Design the duct that brings a blower's air to wet slides as they leave a staining track. It hangs under a shelf. Datum: the middle of the slide path on the shelf's underside, x toward the blower, y along the slides' travel, with y 0 on the centre line of the panel's air opening.

The shelf is open from x −43 to 43 and from y −7 onward, and has 3.4 mm holes at x −54 and 52 on y 0. At x 76 stands a panel; its air opening is 12 wide and runs from 1.5 to 10.5 below the shelf. A flange limits the front at x −74, and a plug with a 2 thick head will close that end. The slide drawer's rim passes 19 below the shelf.

Smears are 48 wide. A baffle roofs the shelf opening as far as y 2.5. Stray drops must not reach the blower; they may fall into the drawer, but clear of slides, which reach x ±38. Annual need: 1,000.

Square tube suits this place: its flat top lies against the shelf and its sawn end butts against the panel. A 145 length of 15 × 15 × 1.5 in 6063-T6 is cut and drilled. It leaves 5 at the front for the plug.

Five 7 mm holes at 10 pitch spread the air over 47 of the 48 wide smear. Their row is 2 upstream of the tube's centre. On the centre, the holes would reach 1 beyond the baffle's roof and catch drops.

Water that still gets in meets a sill, because the tube's floor is 13.5 below the shelf and the panel's opening ends at 10.5. A 4 mm weep hole in the floor, 10 before the panel, empties it. Its drips fall 26 behind the ends of the slides.

Two 2.3 pilot holes in the top take tapping screws through the shelf, so no nuts are needed inside the tube.

The model, in build123d:

```python
"""Air duct. The brief's datum lies at x 126 (TRACK_X), y 0, z 7.5: z 0 is the middle of the tube's height."""

from math import radians, tan
from build123d import *

DRAFT = 1
PANEL_X = 202
PILOT_D = 2.3
TRACK_X = 126
DUCT, DUCT_WALL, DUCT_X, DUCT_Y, DUCT_SCREWS = 15, 1.5, (57, PANEL_X), 143, (72, 178)
AIR_HOLES = [TRACK_X + 10 * n for n in range(-2, 3)]
AIR_HOLE_D = 7
AIR_Y, WEEP_X, WEEP_D = DUCT_Y - 2, 192, 4
SUB = Mode.SUBTRACT


def at_x(x):
    return Plane.YZ.offset(x)


def at_z(z):
    return Plane.XY.offset(z)


def lean(height, angle=DRAFT):
    return height * tan(radians(angle))


def turned(outline, bore=0):
    with BuildPart() as p:
        with BuildSketch(Plane.XZ):
            Polygon((bore / 2, outline[0][1]), *outline, (bore / 2, outline[-1][1]), align=None)
        revolve(axis=Axis.Z)
    return p.part


def pegs(plane, points, d, height, taper=0, mode=Mode.ADD):
    """Feature: round bosses that stand on the plane and narrow by taper."""
    peg = turned([(d / 2, 0), (d / 2 - lean(abs(height), taper), height)])
    add([plane * Pos(*point) * peg for point in points], mode=mode)


def holes(plane, points, d, depth, taper=0):
    pegs(plane, points, d, depth, taper, SUB)


with BuildPart() as p:
    with BuildSketch(at_x(DUCT_X[0])):
        Rectangle(DUCT, DUCT)
        Rectangle(DUCT - 2 * DUCT_WALL, DUCT - 2 * DUCT_WALL, mode=SUB)
    extrude(amount=DUCT_X[1] - DUCT_X[0])
    holes(at_z(DUCT / 2), [(x, AIR_Y - DUCT_Y) for x in AIR_HOLES], AIR_HOLE_D, -DUCT_WALL)
    holes(at_z(-DUCT / 2), [(WEEP_X, 0)], WEEP_D, DUCT_WALL)
    holes(at_z(DUCT / 2), [(x, 0) for x in DUCT_SCREWS], PILOT_D, -DUCT_WALL)

result = p.part
```
